This part closes the underside of a 3.3 kg table robot and carries its rear castors and a front skid. Measure x from the middle, y backwards and z up from the table. Above it lies a steel plate, underside at z 45, with half outline (60,-46), (60,20), (44,177) and 12 mm corners. M3 threaded standoffs, 4.2 mm thick, hang 4 mm below the plate at (±42,24) and (±23,134). Two 25 mm motors lie along x at y -32, z 30, their thinner 21 mm ends near the middle. Two press-in castors, 24 mm cup and 31 mm rim, go at (±25,157), with their seat at z 9.5; one may take 85 N. The skid, 12 mm across, is screwed on from above at (0,-68), also at z 9.5, and may push up with 50 N. A screw head of the face needs room at (0,-46), z 33. The frame's wall, at y -50 to -46, comes down to z 27, and the chin shell, from y -54 forward, comes down to z 18.8; whatever carries the skid must pass under both. We need 20 a year.

The job is a cover that also leads three point loads into the steel plate. At 20 a year I print it in PETG, standing on its floor, with supports only in the counterbores.

- The floor is 2 mm and the sides lean in by 4 mm. Saddles in the sides clear the motors by 0.8 mm.
- Four 11 mm posts reach the plate. Each is recessed over its standoff, which ends 0.5 mm short of the recess's floor. So the screw draws the post against the plate and clamps 7 mm of plastic; the web over its head is 2.5 mm thick.
- The castors are glued into 14 mm high bosses, bored 0.2 mm over the cup. Ribs 4 mm wide tie these to the rear posts 23 mm away.
- The skid hangs ahead of the plate on a keel 12 wide and 8 high: 50 N x 22 mm / 128 mm3 = 9 MPa. The keel passes 2 mm under the motors' thin ends and only 1.3 mm under the chin shell.
- Two struts behind the front edge carry the keel's push up to the plate. The gap between them leaves room for the screw head.

The part in CadQuery (millimetres):

```python
"""Under tray."""

import math

import cadquery as cq

M3_CLEAR = 3.4
SLIDE = 0.2
CLEAR_22 = 2.4
LARGE_SINK = 6.4
SEAM = 0.4
PLATE_Z, PLATE_T, PLATE_CORNER = 47, 2, 12
PLATE_UNDER = PLATE_Z - PLATE_T
PLATE = [(60, -46), (60, 20), (44, 177)]  # x, y of half the outline
TRAY_Z, TRAY_INSET, TRAY_WALL, TRAY_SEAT, TRAY_FIX = 9.5, 4, 2, 7, [(42, 24), (23, 134)]
WHEEL_Y = -32
WHEEL_R = 30
MOTOR_X = 63
MOTOR_D = 25
REAR_CASTOR = (15, 24, 12, 9.5, 31, 4.4)  # ball, cup, cup's height, rim to floor, rim, lip
CASTOR_AT, CASTOR_BOSS, CASTOR_RIB, TRAY_LIP = (25, 157), 14, 4, 19
GLIDE_Y = -68
GLIDE_D = 12
KEEL_H = 8
CLINCH_D, CLINCH_L = 4.2, 6
FRAME_Y = (-50, -46)
FRAME_LOW = 27
STRUT_X, STRUT_Y, STRUT_T = (3.5, 10), FRAME_Y[1] + SEAM, 2.5  # two struts lead the glide's load up into the base plate


def pairs(points):
    return [(s * x, y) for x, y in points for s in (1, -1)]


def block(x0, x1, y0, y1, z0, z1):
    """A box between those limits."""
    return cq.Workplane("XY", origin=(x0, y0, z0)).box(x1 - x0, y1 - y0, z1 - z0, centered=False)


def boss(points, d, z0, z1):
    """A cylinder at each point, from z0 to z1."""
    return cq.Workplane("XY", origin=(0, 0, z0)).pushPoints(points).circle(d / 2).extrude(z1 - z0)


def rib(start, end, width, height):
    """A round-ended rib on the tray's floor, between two points."""
    (x0, y0), (x1, y1) = start, end
    return (
        cq.Workplane("XY", origin=((x0 + x1) / 2, (y0 + y1) / 2, TRAY_Z))
        .slot2D(math.dist(start, end) + width, width, math.degrees(math.atan2(y1 - y0, x1 - x0)))
        .extrude(height)
    )


def both_halves(half):
    return [*half, *[(-a, b) for a, b in reversed(half)]]


def plate_outline(z, grow=0):
    outline = cq.Workplane("XY", origin=(0, 0, z)).polyline(both_halves(PLATE)).close()
    if grow:
        outline = outline.offset2D(grow, "intersection")
    face = cq.Face.makeFromWires(outline.val())
    return face.fillet2D(PLATE_CORNER + grow, face.Vertices()).outerWire()


def plate_loft(low, high):
    return cq.Workplane(obj=cq.Solid.makeLoft([low, high], True))


posts, castors = pairs(TRAY_FIX), pairs([CASTOR_AT])
high = PLATE_UNDER - TRAY_Z

tray = plate_loft(plate_outline(TRAY_Z, -TRAY_INSET), plate_outline(PLATE_UNDER)).cut(
    plate_loft(
        plate_outline(TRAY_Z + TRAY_WALL, -TRAY_INSET - TRAY_WALL),
        plate_outline(PLATE_UNDER, -TRAY_WALL),
    )
)

# saddles round the motors, open to the front above a low lip
saddle_r = MOTOR_D / 2 + 0.8
saddles = (
    cq.Workplane("YZ", origin=(0, WHEEL_Y, WHEEL_R))
    .circle(saddle_r)
    .extrude(MOTOR_X, both=True)
    .union(block(-MOTOR_X, MOTOR_X, WHEEL_Y - saddle_r, WHEEL_Y + saddle_r, WHEEL_R, WHEEL_R + high))
    .union(block(-MOTOR_X, MOTOR_X, WHEEL_Y - MOTOR_D, WHEEL_Y, TRAY_LIP, TRAY_LIP + high))
)
tray = tray.cut(saddles)

tray = tray.union(boss(posts, 11, TRAY_Z + 1, PLATE_UNDER))
tray = tray.union(boss(castors, REAR_CASTOR[4], TRAY_Z, TRAY_Z + CASTOR_BOSS))

# ribs lead the castors' load into the rear posts
for post, castor in zip(posts[-2:], castors):
    tray = tray.union(rib(post, castor, CASTOR_RIB, CASTOR_BOSS))

cup_d = REAR_CASTOR[1] + SLIDE
lead_in = cq.Solid.makeCone(cup_d / 2 + 0.6, cup_d / 2, 0.6)
tray = tray.cut(boss(castors, cup_d, TRAY_Z, TRAY_Z + CASTOR_BOSS))
for x, y in castors:
    tray = tray.cut(cq.Workplane(obj=lead_in.translate(cq.Vector(x, y, TRAY_Z))))

# the keel, and the rib that ties its rear end to the front posts
post_x, post_y = TRAY_FIX[0]
tray = tray.union(rib((0, GLIDE_Y), (0, post_y), GLIDE_D, KEEL_H))
tray = tray.union(rib((-post_x, post_y), (post_x, post_y), CASTOR_RIB, KEEL_H))

tray = (
    tray.union(block(-STRUT_X[1], STRUT_X[1], STRUT_Y, STRUT_Y + STRUT_T, TRAY_Z, PLATE_UNDER))
    .union(block(-STRUT_X[1], STRUT_X[1], STRUT_Y, STRUT_Y + 2 * STRUT_T, TRAY_Z, TRAY_LIP))
    # room for the face's lowest screw
    .cut(block(-STRUT_X[0], STRUT_X[0], STRUT_Y, STRUT_Y + STRUT_T, FRAME_LOW, PLATE_UNDER))
)

seat = PLATE_UNDER - TRAY_SEAT
tray = (
    tray.cut(boss([(0, GLIDE_Y)], CLEAR_22, TRAY_Z, TRAY_Z + KEEL_H))
    .cut(boss(posts, CLINCH_D + 0.6, PLATE_Z - CLINCH_L - 0.5, PLATE_Z))
    .cut(boss(posts, M3_CLEAR, seat, PLATE_UNDER))
    .cut(boss(posts, LARGE_SINK, seat - high, seat))
)

result = tray
```
